The gantry's counterweight is a stack of 80 mm steel slabs between two side plates that are 600 mm apart inside. Seven slabs fit, and about 40 mm stays open at one end of the stack. The side plates belong to a weldment, so the real gap varies a little. Fill it, and add at least 118 kg of ballast in doing so.

Four M20 rods clamp the whole stack. With the lower front rod as datum, the others lie 400 behind it, 440 above it, and both. There is free room for 115 mm in front of and behind the rods, 180 below them and 160 above.

The gantry turns all the way round, so nothing may shift or rattle. The piece stays indoors under covers. It is lowered in on site by hoist. Quantity: 400 a year.

Ballast wants the cheapest dense metal in the plainest shape, so this is a plate of mild steel S235, plasma-cut, drilled, tapped and painted. It is 40 mm thick, the nominal gap. Because the welded frame won't come out at exactly 600, the plate is ground or shimmed at assembly to the width that is left. Then the rods clamp a solid stack and nothing can rattle.

I make it 600 by 705 mm: 100 mm beyond the rods in front, behind and above, and 165 below. That stays 15 mm clear of the room's limits on three sides. At 7,850 kg/m³ it weighs about 132 kg, over the 118 asked. Most of the spare height goes below the rods, where the mass balances best.

Four 22 mm holes clear the M20 rods, and 30 mm corner radii ease the plate past the frame as it is lowered in.

A sling or shackle through a rod hole would jam in the 40 mm gap, so the plate has an M12 hole for the hoist, tapped 25 mm deep, in the middle of its top edge, straight above its centre of mass. That takes a lifting eye bolt good for 340 kg, which comes out once the rods are in. Its ring is about 54 mm wide and its middle only 20 mm from the side plate, so it is shimmed to stand in line with the packer and hung from a soft sling, not straight from a hook.

CAD program (FreeCAD, mm):

```python
"""Counterweight packer. X runs to the rear and Y up; the lower front rod passes at X = 1425, Y = 360."""

import FreeCAD as App
import Part
from FreeCAD import Vector

FRAME_X = 300
WEIGHT_Y, WEIGHT_Z, WEIGHT_T, WEIGHT_RODS = (1325, 1925), (195, 900), 80, (400, 440, (1625, 580))
EYE_THREAD = (12, 25)  # M12 for the lifting eye bolt, and its depth
SIDES = (-1, 1)


def corners(width, height, centre=(0, 0)):
    return [(centre[0] + i * width / 2, centre[1] + j * height / 2) for i in SIDES for j in SIDES]


def panel(u0, u1, v0, v1, thickness, radius):
    box = Part.makeBox(u1 - u0, v1 - v0, thickness, Vector(u0, v0, 0))
    upright = [e for e in box.Edges if e.BoundBox.ZLength > thickness / 2]
    return box.makeFillet(radius, upright)


CLEAR = {3: 3.4, 4: 4.5, 5: 5.5, 6: 6.6, 8: 9, 10: 11, 12: 13.5, 16: 17.5, 20: 22}
thickness = 2 * FRAME_X % WEIGHT_T

part = panel(*WEIGHT_Y, *WEIGHT_Z, thickness, 30)
for x, y in corners(*WEIGHT_RODS):
    part = part.cut(Part.makeCylinder(CLEAR[20] / 2, thickness, Vector(x, y, 0)))

eye = Vector(sum(WEIGHT_Y) / 2, WEIGHT_Z[1], thickness / 2)  # in the middle of the top edge
part = part.cut(Part.makeCylinder(EYE_THREAD[0] / 2, EYE_THREAD[1], eye, Vector(0, -1, 0)))

result = part
Part.show(result)
```
